This wall forms the right side of the machine's body, between deck and mast. Positions are (from the chassis' rear face, above the floor), in mm.

- It stands on the deck at height 205. The mast post's flat outer face starts at 400 from the rear.
- A 50 mm square tie ends on its inner face, centred on (355, 875), and pulls up with 6.4 kN.
- A sheet cover fits between the side walls. It is vertical at 20 up to height 1,035, then slopes forward at 42° to 1,242. Its edges need shielding.
- A 40 kg cabinet hangs outside, its centre 200 mm out, on M8 screws at 100 and 200, heights 480 and 950. An M6 earth screw sits at (150, 480).
- Four 12 mm hoses, in a bundle 28 mm square, pass at (357, 1,020). Two 10 mm cables pass near (320, 305).
- Two a year, painted.

One flat plate can be wall, cabinet mount and link between tie and mast. I cut it by laser from 10 mm S235. That thickness gives an M8 thread eight turns, so the cabinet needs no nuts inside the body. Its 78 N m over 470 mm of height pulls with only about 170 N on the upper pair.

The front edge runs to 430, which laps the mast post by 30 mm for welding. The rear edge is at 18, 2 mm proud of the cover, and the slope stands 11 mm proud. The corners at both ends of the slope have a 50 mm radius, and the top is at 1,250.

Hoses and cables would chafe on a cut edge. The slots, 74 × 56 and 60 × 44 mm with round ends, are therefore large enough to take a 2 mm rubber strip all round.

The part in FreeCAD (millimetres):

```python
"""Right side plate."""

import math
import FreeCAD as App
import Part
from FreeCAD import Vector

DECK_Z = 205
SIDE_T = 10
SIDE_REAR = 18
SIDE_FRONT = 430
SIDE_KNEE = 1048
SIDE_TOP = 1250
SIDE_R = 50
SLOPE = 42
HOSE_SLOT = (357, 1020, 74, 56)
CABLE_SLOT = (320, 305, 60, 44)
EARTH_AT = (150, 480)
CABINET_BOLTS = [(y, z) for y in (100, 200) for z in (480, 950)]


def holes(d, points):
    return [Part.makeCylinder(d / 2, SIDE_T, Vector(y, z, 0)) for y, z in points]


def slot(y, z, length, width):
    r = width / 2
    c = (length - width) / 2
    a, b = Vector(y - c, z - r, 0), Vector(y + c, z - r, 0)
    d, e = Vector(y + c, z + r, 0), Vector(y - c, z + r, 0)
    wire = Part.Wire([
        Part.LineSegment(a, b).toShape(),
        Part.Arc(b, Vector(y + length / 2, z, 0), d).toShape(),
        Part.LineSegment(d, e).toShape(),
        Part.Arc(e, Vector(y - length / 2, z, 0), a).toShape(),
    ])
    return Part.Face(wire).extrude(Vector(0, 0, SIDE_T))


def corners(solid, *points):
    return [e for e in solid.Edges for p in points
            if math.dist((e.CenterOfMass.x, e.CenterOfMass.y), p) < 0.01]


def side_plate_outline():
    knee, brow = (SIDE_REAR, SIDE_KNEE), (SIDE_REAR + (SIDE_TOP - SIDE_KNEE) / math.tan(math.radians(SLOPE)), SIDE_TOP)
    points = [(SIDE_REAR, DECK_Z), (SIDE_FRONT, DECK_Z), (SIDE_FRONT, SIDE_TOP), brow, knee]
    wire = Part.makePolygon([Vector(y, z, 0) for y, z in points + points[:1]])
    solid = Part.Face(wire).extrude(Vector(0, 0, SIDE_T))
    return solid.makeFillet(SIDE_R, corners(solid, knee, brow))


cuts = [slot(*s) for s in (HOSE_SLOT, CABLE_SLOT)]
cuts += holes(8, CABINET_BOLTS)  # M8
cuts += holes(6, [EARTH_AT])  # M6
plate = side_plate_outline().cut(cuts)

result = plate
Part.show(result)
```
